Each arm of a universal joint's cross turns in a closed bearing housing that sits tight in a 25 mm bore of a fork; distances here run outward from the joint's centre. The bore's grip runs from the fork's inner face at 22 mm to 30.6 mm, and a C-clip of 22.5 mm inside diameter and 1.4 mm thickness, picked between 1.36 and 1.44 mm to set the cross's end play and lying against that inner face, must stop the housing from moving outward. Inside go 25 needles of 2 x 9.8 mm round a 14.05 mm trunnion, a 0.5 mm washer beyond the trunnion's end at 27.98 mm, a 0.9 mm spacer ring and a 21 x 3 mm pressed-in seal, while the cross's shoulder at 13 mm must stay clear; the needles carry 9.8 kN at peak, centred at 23 mm, and 42,000 housings are used a year.

Forty-two thousand a year suits cold extrusion, which likes a floor about as thick as the wall; here the wall is near 3.5 mm and the floor 3.1 mm within its shallow recess. The steel is 16MnCr5, carburised to 60 HRC because the needles roll directly on it, then ground inside and out.

The race is 18.1 mm: trunnion, two needles and 0.05 mm of play, of which the press fit takes about 0.02. Outside, 25.04 mm grips the bore by 0.04 mm. A cone and a 24.9 mm pilot line the cup up before it bites.

The clip's groove starts at 20.6 mm, so the clip lies against the fork at 22 mm. The floor is at 28.5 mm, which leaves 0.02 mm beyond washer and trunnion. The mouth at 14 mm stands 1 mm off the cross and is bored 21 mm for the seal.

The part in CadQuery (millimetres):

```python
"""Cup."""

import cadquery as cq

CHAMFER = 0.5
QUENCH_R = 0.6
CUP_D, CUP_TOP, CUP_MOUTH = 25, 32, 14
CUP_RECESS_D, CUP_RECESS = 15, 0.4
CUP_NOSE_D, CUP_NOSE, CUP_PILOT_D, CUP_RAMP = 23.5, 2.5, 24.9, 0.3  # a cone and a pilot line the cup up before it grips
EAR_FACE = 22  # an ear's inner face, on which the clip bears
CUP_FLOOR = 28.5
TRUNNION_D = 14.1
PRESS = 0.04
NEEDLE_D = 2
CUP_SEAL_D = 21
CUP_SEAL_W = 3
CLIP_T = 1.4
GROOVE_D, GROOVE_W = 22.5, 1.5
RACE_D, RACE_AT = TRUNNION_D + 2 * NEEDLE_D, CUP_MOUTH + CUP_SEAL_W
GROOVE_AT = EAR_FACE - CLIP_T


r, pilot, land = (CUP_D + PRESS) / 2, CUP_PILOT_D / 2, GROOVE_AT + GROOVE_W

body = (
    cq.Workplane("XZ")
    .polyline([
        (0, CUP_MOUTH),
        (CUP_NOSE_D / 2, CUP_MOUTH),
        (pilot, CUP_MOUTH + CUP_NOSE),
        (pilot, GROOVE_AT),
        (GROOVE_D / 2, GROOVE_AT),
        (GROOVE_D / 2, land),
        (pilot, land),
        (r, land + CUP_RAMP),
        (r, CUP_TOP - CHAMFER),
        (r - CHAMFER, CUP_TOP),
        (CUP_RECESS_D / 2, CUP_TOP),
        (CUP_RECESS_D / 2 - CUP_RECESS, CUP_TOP - CUP_RECESS),
        (0, CUP_TOP - CUP_RECESS),
    ])
    .close()
    .revolve(360, (0, 0, 0), (0, 1, 0))
)

bore = (
    cq.Workplane("XZ")
    .moveTo(0, CUP_MOUTH)
    .lineTo(CUP_SEAL_D / 2, CUP_MOUTH)
    .lineTo(CUP_SEAL_D / 2, RACE_AT - QUENCH_R)
    .tangentArcPoint((-QUENCH_R, QUENCH_R))
    .lineTo(RACE_D / 2, RACE_AT)
    .lineTo(RACE_D / 2, CUP_FLOOR - QUENCH_R)
    .tangentArcPoint((-QUENCH_R, QUENCH_R))
    .lineTo(0, CUP_FLOOR)
    .close()
    .revolve(360, (0, 0, 0), (0, 1, 0))
)

result = body.cut(bore)
```
